- Fixed plate of a disc brake: six springs press a friction disc against it with 94 N in all, and it holds half of the 1.3 N m.
- Datum: the disc's rear face, z = 0, rearward positive. The disc is 52 across.
- Three M3 screws on Ø59 clamp the part on to 5 mm spacers that end at z = 0.
- The disc's square hub turns inside it. The hub is 34 across flats with corners rounded to 8, and sticks through to z = 2.1.
- An encoder hub Ø52 turns from z = 2.1 on.
- Flatness counts: the brake opens by only 0.2 mm.
- Dry and indoors, 400 a year.

There are 2.1 mm between the disc and the turning encoder hub. A plate of 1.6 uses most of that and keeps 0.5 clear.

It is a flat ring with three holes, so I cut it by laser from S235 sheet and then grind both faces. Sheet as delivered isn't flat enough against a gap of 0.2, and a high spot would drag on the disc while the brake is open.

The hub measures 41.5 across its rounded corners. A bore of 44 clears it by over 1 mm a side, and the plate can be lifted off over the hub to change the disc. The disc still bears on a ring from 44 to 52, which is 603 mm², so the pressure is only 0.16 MPa. The outside is 66, which leaves 1.8 mm of steel beyond the 3.4 mm screw holes.

The model, in build123d:

```python
"""Brake counterplate."""

import math
from build123d import *

CLEAR = {2: 2.4, 2.5: 2.9, 3: 3.4}
BRAKE_D = 66
BRAKE_PLATE_T = 1.6
COUNTERPLATE_ID = 44
BRAKE_N = 3
BRAKE_PCD = 59
BRAKE_START = 60


def circle_of(pcd, count, start=0):
    """Points evenly spaced on a circle."""
    turns = [math.radians(start + 360 * k / count) for k in range(count)]
    return [(pcd / 2 * math.cos(t), pcd / 2 * math.sin(t)) for t in turns]


BRAKE_HOLES = circle_of(BRAKE_PCD, BRAKE_N, BRAKE_START)


def counterplate_outline():
    with BuildSketch() as outline:
        Circle(BRAKE_D / 2)
        Circle(COUNTERPLATE_ID / 2, mode=Mode.SUBTRACT)
        with Locations(*BRAKE_HOLES):
            Circle(CLEAR[3] / 2, mode=Mode.SUBTRACT)
    return outline.sketch


with BuildPart() as plate:
    extrude(counterplate_outline(), BRAKE_PLATE_T)

result = plate.part
```
